Close the rear of a solid-wood desk case and keep the case from racking when it is pushed sideways. The desk stands against a wall, so this face is hidden.

Heights are from the case floor's upper face, widths from the centre line. The outer sides are 708 apart, and each has a rebate 10.5 wide and 6 deep for this piece. The space runs from 16 below the floor face up to the underside of the top at 590.

Besides the outer sides, the edges to fix it to are the floor (-16 to 0), two cross rails (474 to 490 and 574 to 590) and two upright inner walls, 16 thick, centred 144 each side and reaching up to 474. The grain of the uprights runs vertically, and that of the floor and rails runs across. Nothing may stand out behind the sides. Quantity: 100 a year.

Bracing calls for one stiff sheet tied to the sides, floor, cross rails and inner walls. A solid board this size would shrink by several millimetres and split or pull its fixings, so I use 6 mm plywood, which fills the rebate's depth exactly. It is sawn to 728 x 605, which leaves 0.5 all round for fitting.

The framing runs lengthways along every line of screws and hardly changes in that direction, so the sheet can be fixed firmly all over. There are 30 screws, 2.5 x 20, with 14 mm in the wood. Five go into each outer side and four into each inner wall, at 120 pitch, and four into the floor and each cross rail.

The outer rows lie 359 from the centre, in the middle of the lap and 5 from the sheet's edge. All the holes are countersunk, so the heads lie flush and the desk can stand close to the wall.

CAD program (FreeCAD, mm):

```python
"""Back."""

import FreeCAD as App
import Part
from FreeCAD import Vector

TOP_W = 770
OVERHANG = 15
T, BACK_T = 16, 6
KNEE_W = 272
LOW_H = 165
MIDDLE_H = 147
UPPER_H = 130
LONG_H = 84
CASE_W = TOP_W - 2 * OVERHANG
INSIDE_W = CASE_W - 2 * T
SHORT_RAILS = [LOW_H, LOW_H + T + MIDDLE_H]  # undersides
LONG_RAIL = SHORT_RAILS[1] + T + UPPER_H
TOP_RAIL = LONG_RAIL + T + LONG_H
BACK_LAP = 10
END_ROOM = 0.5  # left at a sawn end
INNER_X = (KNEE_W + T) / 2  # middle of an inner side
CLEARANCE = 0.5
BACK_SCREW = (2.5, 20)
BACK_ROWS, ROW_SCREWS = [-T / 2, LONG_RAIL + T / 2, TOP_RAIL + T / 2], [-270, -90, 90, 270]  # into the bottom and the long rear rails
OUTER_SCREWS, INNER_SCREWS = (range(25, high, 120) for high in (TOP_RAIL, LONG_RAIL))  # levels, into the four sides

BACK_HOLES = [(x, z) for z in BACK_ROWS for x in ROW_SCREWS]
BACK_HOLES += [(s * x, z) for x, levels in (((INSIDE_W + BACK_LAP) / 2, OUTER_SCREWS), (INNER_X, INNER_SCREWS)) for s in (-1, 1) for z in levels]

d = BACK_SCREW[0]
width = INSIDE_W + 2 * BACK_LAP
back = Part.makeBox(width, TOP_RAIL + 2 * T - 2 * END_ROOM, BACK_T, Vector(-width / 2, END_ROOM - T, 0))

holes = []
for x, y in BACK_HOLES:
    top = Vector(x, y, BACK_T)
    down = Vector(0, 0, -1)
    shank = Part.makeCylinder((d + CLEARANCE) / 2, BACK_T, top, down)
    head = Part.makeCone(d, 0, d, top, down)  # 90 degree countersink, 2 * d wide
    holes.append(shank.fuse(head))
back = back.cut(holes)

result = back
Part.show(result)
```
